- Gives the left end of a hollow nylon drum its axle, in a combat robot; 12,500 rpm.
- Datum: the drum's left end face, positive into the drum.
- Drum: end wall 3 mm thick, with a 6.5 mm hole and a recess Ø20.25 × 1.2 on the outside. Behind the wall it is open.
- Axle: a shoulder screw, 4 mm diameter over 10 mm, then 4 mm of M3 thread, put in from outside through a bearing.
- Bearing: bore 4, inner ring 6.9 outside, its face at −1.0. The drum needs 0.3 mm of end float against it.
- Load: up to 670 N across the axle, when a tooth bites at its left end.
- Five a year, and one more with each spare drum.

Nylon can't hold an M3 thread under these hits, so the bush is free-cutting steel, zinc plated. The question is how it presses on the drum. A plain 6.5 mm collar in the 3 mm wall would bear on 19.5 mm², which is 34 MPa at 670 N. A disc of 20 × 1.2 mm in the recess raises the area to about 36 mm² and brings that down to 19 MPa. The disc also gives the glue a wide face.

The screw's shoulder enters a 4 mm socket, 3.5 mm deep from the drum's end, so the shoulder carries the side load and the thread only pulls. A 5.5 mm hexagon behind the wall carries the thread on, giving 3 mm of it.

A nose 6 mm across stands out 0.7 mm towards the bearing. It leaves the 0.3 mm of float and can touch only the inner ring. Socket, disc and collar are turned in one chucking, so that they run true.

The model, in CadQuery:

```python
"""Axle bush. The drum's left end is z = 0. The axle screw's shoulder seats in the socket, and its thread comes out of the hexagon."""

import math

import cadquery as cq

CHEEK_Y = 40.5
DRUM_Y = 39.5
END_WALL = 3
PLAY = 0.3
LEAD_IN = 0.3
SHAFT_PLAY = 0.02
NUT_FLATS, NUT_T = 5.5, 2.4  # M3
LEFT_BEARING_BORE = 4  # F624ZZ, static rating 490 N
AXLE_D = 3
AXLE_SOCKET_L = 3.5
COLLAR_D, COLLAR_L, HEX_FACE_D = 6.5, 1.1, 5.6
BUSH_DISC_D = 20
BUSH_DISC_T = 1.2
BUSH_NOSE_D = 6
BUSH_NOSE_L = CHEEK_Y - DRUM_Y - PLAY  # leaves the drum its end float
BUSH_L = END_WALL + COLLAR_L + NUT_T

hex_r = NUT_FLATS / 2 / math.cos(math.radians(30))
hexagon = (
    cq.Workplane("XY")
    .polyline([
        (hex_r * math.cos(math.radians(a)), hex_r * math.sin(math.radians(a)))
        for a in range(0, 360, 60)
    ])
    .close()
    .extrude(BUSH_L)
)

hex_chamfer = (
    cq.Workplane("XZ", origin=(0, 0, BUSH_L))
    .polyline([(HEX_FACE_D / 2, 0), (HEX_FACE_D / 2 + 1, -1), (HEX_FACE_D / 2 + 1, 0)])
    .close()
    .revolve(360, (0, 0), (0, 1))
)

bush = (
    cq.Workplane("XY", origin=(0, 0, -BUSH_NOSE_L))
    .circle(BUSH_NOSE_D / 2)
    .extrude(BUSH_NOSE_L)
    .faces(">Z").workplane()
    .circle(BUSH_DISC_D / 2)
    .extrude(BUSH_DISC_T)
    .faces(">Z").workplane()
    .circle((COLLAR_D - 2 * SHAFT_PLAY) / 2)
    .extrude(END_WALL + COLLAR_L - BUSH_DISC_T)
    .union(hexagon)
    .cut(hex_chamfer)
    .faces(">Z").workplane()
    .hole(AXLE_D)
    .faces("<Z").workplane()
    .cskHole(LEFT_BEARING_BORE, LEFT_BEARING_BORE + 2 * LEAD_IN, 90, BUSH_NOSE_L + AXLE_SOCKET_L)
)

result = bush
```
